An actuator's guard tube has to be joined to its aluminium gear housing by a part that also traps the main bearing. Measured rearward from the housing's front face, the mouth is a plain 54.4 mm bore for 3.6 mm, then M54 x 1.5 to 10.5 mm; the bearing's 52 mm outer ring starts at 13 mm, behind a loose 42 x 52 mm shim of nominally 0.5 mm. The guard tube, 36 mm in bore and 42.5 mm over its widest part, ends in an M40 x 1 thread 11 mm long and needs a square stop; the ball nut's 32 mm flange and the 35.7 mm slide ring in front of it must pass inside. The bearing pulls forward with up to 3,400 N, splashes must stay out, and the part is tightened from the front with the guard tube already in it. We need 3,000 a year.

Two concentric threads and a square shoulder suit turning, so the collar comes from hollow bar in free-cutting steel, zinc plated. It is 13 mm long, the distance from housing face to bearing. The M40 x 1 thread ends in a relief and a shoulder at 11 mm, where the guard tube seats; beyond it the 36.5 mm bore clears the slide ring by 0.4 mm all round, and the nut's flange by more.

Outside, a 52 mm groove near the front holds a 1.5 mm O-ring. In the 54.4 mm mouth the ring has 1.2 mm of room, a squeeze of 20%. At the rear a 41.8 mm spigot, 0.5 mm high, centres the shim, so the collar presses on the outer ring only.

With about 6.4 mm of M54 engaged, 3,400 N shears the aluminium thread at roughly 6 MPa. Two 3 mm holes for a pin spanner sit at 23.2 mm radius, just outside the guard tube, so the tube can stay in place during tightening.

CAD program (FreeCAD, mm):

```python
"""Tube collar."""

import FreeCAD as App
import Part
from FreeCAD import Vector

RING_PLAY = 0.2
EDGE = 0.3
FRONT_X = -45
MAIN_X = -32
COLLAR_D = 54
COLLAR_L = MAIN_X - FRONT_X
COLLAR_NOSE_D, COLLAR_NOSE_L, COLLAR_CHAMFER = 51, 2, 1
COLLAR_BORE, COLLAR_RELIEF_D = 36.5, 40.4
SHIM_BORE, SHIM_T = 42, 0.5  # DIN 988, stacked from 0.3 to 1.1 to set the angle at which the guard tube stands when all is tight
COLLAR_GROOVE_D, COLLAR_GROOVE_Z, COLLAR_GROOVE_W = 52, 1, 2.4
SPANNER_R, SPANNER_D, SPANNER_DEEP = 23.2, 3, 4
GUARD_X = -244
GUARD_L = 210
GUARD_THREAD = 40
GUARD_PITCH = 1
GUARD_IN_COLLAR = GUARD_X + GUARD_L - FRONT_X


def turned(*corners):
    """A body of revolution from the corners (radius, z) of its half section."""
    points = [Vector(r, 0, z) for r, z in corners]
    section = Part.Face(Part.makePolygon(points + points[:1]))
    return section.revolve(Vector(0, 0, 0), Vector(0, 0, 1), 360)


nose = COLLAR_L - COLLAR_NOSE_L
collar = turned(
    (GUARD_THREAD / 2 + EDGE, 0),
    (COLLAR_D / 2 - EDGE, 0),
    (COLLAR_D / 2, EDGE),
    (COLLAR_D / 2, COLLAR_GROOVE_Z),
    (COLLAR_GROOVE_D / 2, COLLAR_GROOVE_Z),
    (COLLAR_GROOVE_D / 2, COLLAR_GROOVE_Z + COLLAR_GROOVE_W),
    (COLLAR_D / 2, COLLAR_GROOVE_Z + COLLAR_GROOVE_W),
    (COLLAR_D / 2, nose - COLLAR_CHAMFER),
    (COLLAR_D / 2 - COLLAR_CHAMFER, nose),
    (COLLAR_NOSE_D / 2, nose),
    (COLLAR_NOSE_D / 2, COLLAR_L - SHIM_T),
    ((SHIM_BORE - RING_PLAY) / 2, COLLAR_L - SHIM_T),  # centres the shim, through which it presses on the outer ring
    ((SHIM_BORE - RING_PLAY) / 2, COLLAR_L),
    (COLLAR_BORE / 2, COLLAR_L),
    (COLLAR_BORE / 2, GUARD_IN_COLLAR),
    (COLLAR_RELIEF_D / 2, GUARD_IN_COLLAR),
    (COLLAR_RELIEF_D / 2, GUARD_IN_COLLAR - 2 * GUARD_PITCH),
    (GUARD_THREAD / 2, GUARD_IN_COLLAR - 2 * GUARD_PITCH),
    (GUARD_THREAD / 2, EDGE),
)
for x in (-SPANNER_R, SPANNER_R):
    collar = collar.cut(Part.makeCylinder(SPANNER_D / 2, SPANNER_DEEP, Vector(x, 0, 0)))

result = collar
Part.show(result)
```
